We need something to keep a flexible ball bearing on its elliptical cam, and a lip seal in the end of the hollow shaft behind it. All of this but the bearing's balls and outer race turns together at 3,030 rpm in grease.

Take the cam's front face as datum. The cam measures 30.7 by 29.9 mm, and the bearing's inner race round it is 1.1 mm thick, its front flush with the datum; the outer race starts 39 mm across and must stay free. The seal is 16 mm outside, flush with the datum, and a 10 mm sleeve passes through it at a different speed. Four M2.5 button screws on a 25 mm circle, at 45 degrees and every 90 from there, go through the cam into the shaft; their heads are 4.7 mm across and 1.4 mm high. A wall that turns at another speed lies 3 mm ahead of the datum. Thrust reaches 64 N. Quantity: 500 a year.

Only 3 mm lies between the cam and the wall ahead, and the screw heads take 1.4 mm of it. A flat washer 1 mm thick leaves 0.6 mm of running clearance.

I laser cut it from 304 sheet and tumble it; it needs no bend, no turned face and no tool. The outside is 32.5 mm, which covers most of the inner race at the cam's long axis and stays over 3 mm clear of the outer race. The 14 mm bore overlaps the seal's rim by 1 mm all round and clears the sleeve by 2 mm.

If the whole 64 N pushes on the race, each screw holds 16 N at a lever of about 3.2 mm. Over an 8 mm width of plate that is 6 × 51 / (8 × 1²) = 38 MPa, far below 304's yield of about 200 MPa. The four holes are 2.9 mm, ordinary clearance, since the washer centres nothing.

The model, in FreeCAD:

```python
"""Cam retainer. z points to the rear: the front face is at z = 0, and the face at z = 1 lies on the cam's front face, the brief's datum."""

import math

import FreeCAD as App
import Part
from FreeCAD import Vector

CLEAR = {2: 2.4, 2.5: 2.9, 3: 3.4}
CAM_LIP_D = 32.5
RETAINER_T, RETAINER_PCD, RETAINER_ANGLES = 1, 25, [45, 135, 225, 315]
FRONT_BORE = 14


def circle_of(pcd, angles, z=0.0):
    """Places on a bolt circle."""
    return [Vector(pcd / 2 * math.cos(math.radians(a)), pcd / 2 * math.sin(math.radians(a)), z) for a in angles]


retainer = Part.makeCylinder(CAM_LIP_D / 2, RETAINER_T)
bore = Part.makeCylinder(FRONT_BORE / 2, RETAINER_T + 2, Vector(0, 0, -1))
holes = [
    Part.makeCylinder(CLEAR[2.5] / 2, RETAINER_T + 2, p)
    for p in circle_of(RETAINER_PCD, RETAINER_ANGLES, -1)
]
retainer = retainer.cut([bore] + holes)

result = retainer
Part.show(result)
```
